- The front body of a two-part vehicle needs a wall round its steering pivot, to keep mud off the steering gear and to tie floor to deck frame.
- Datum: the pivot's axis; heights above ground.
- Floor plate: top at 252 mm. Deck frame: underside at 469 mm. Both end in a 152 mm round about the axis, and the wall is welded to them.
- Inside: a steering gear 128 mm in diameter.
- A steering bracket 94 mm wide runs from the axis into the front body and must pass through the wall.
- Outside: the rear body's edges swing ±30° round the axis at a radius of 79 mm.
- Two nose plates of the front body are welded to the wall's outside, one on each side.
- Soil and spray outside. 30 a year.

The gap to fill is 469 - 252 = 217 mm high, and the wall must be round because the rear body swings past it. A flat laser-cut blank of 2 mm 5052 aluminium, rolled to an outside radius of 76 mm, does this without a forming tool. It matches the 152 mm ends of floor and frame and leaves 3 mm to the rear body. The inside radius of 74 mm clears the gear by 10 mm.

I roll it through 270° only. The open quarter faces into the front body, where no mud comes in, and is 105 mm wide at the inner face. The 94 mm bracket passes with 5 mm on each side, so the steering drive can be slid in after welding. The wall has no holes or flanges; its plain edges are the weld seams.

The model, in CadQuery:

```python
"""Drum."""

import cadquery as cq

SHEET = 2
DECK_Z = 480
TUB_Z = 242
LID_T = 3
SEAT_T = 2
FRAME_T = 6
PLATE_T = LID_T + SEAT_T
RIM_Z = DECK_Z - PLATE_T
DRUM_R = 76
DRUM_MOUTH = 90
KEEL_T, KEEL_LIFT = 6, 4  # the floor plate's thickness, and the height of its underside over TUB_Z
KEEL_TOP = TUB_Z + KEEL_LIFT + KEEL_T

DRUM = DRUM_R, 90 + DRUM_MOUTH / 2, 360 - DRUM_MOUTH, RIM_Z - FRAME_T - KEEL_TOP


def make_shroud(r, first, arc, height):
    """Rolled wall round the pivot. z = 0 is the floor plate's top, 252 above the ground, and the open quarter faces +y, into the front body."""
    return (
        cq.Workplane("XZ")
        .moveTo(r - SHEET, 0)
        .lineTo(r, 0)
        .lineTo(r, height)
        .lineTo(r - SHEET, height)
        .close()
        .revolve(arc, (0, 0, 0), (0, 1, 0))
        .rotate((0, 0, 0), (0, 0, 1), first)
    )


result = make_shroud(*DRUM)
```
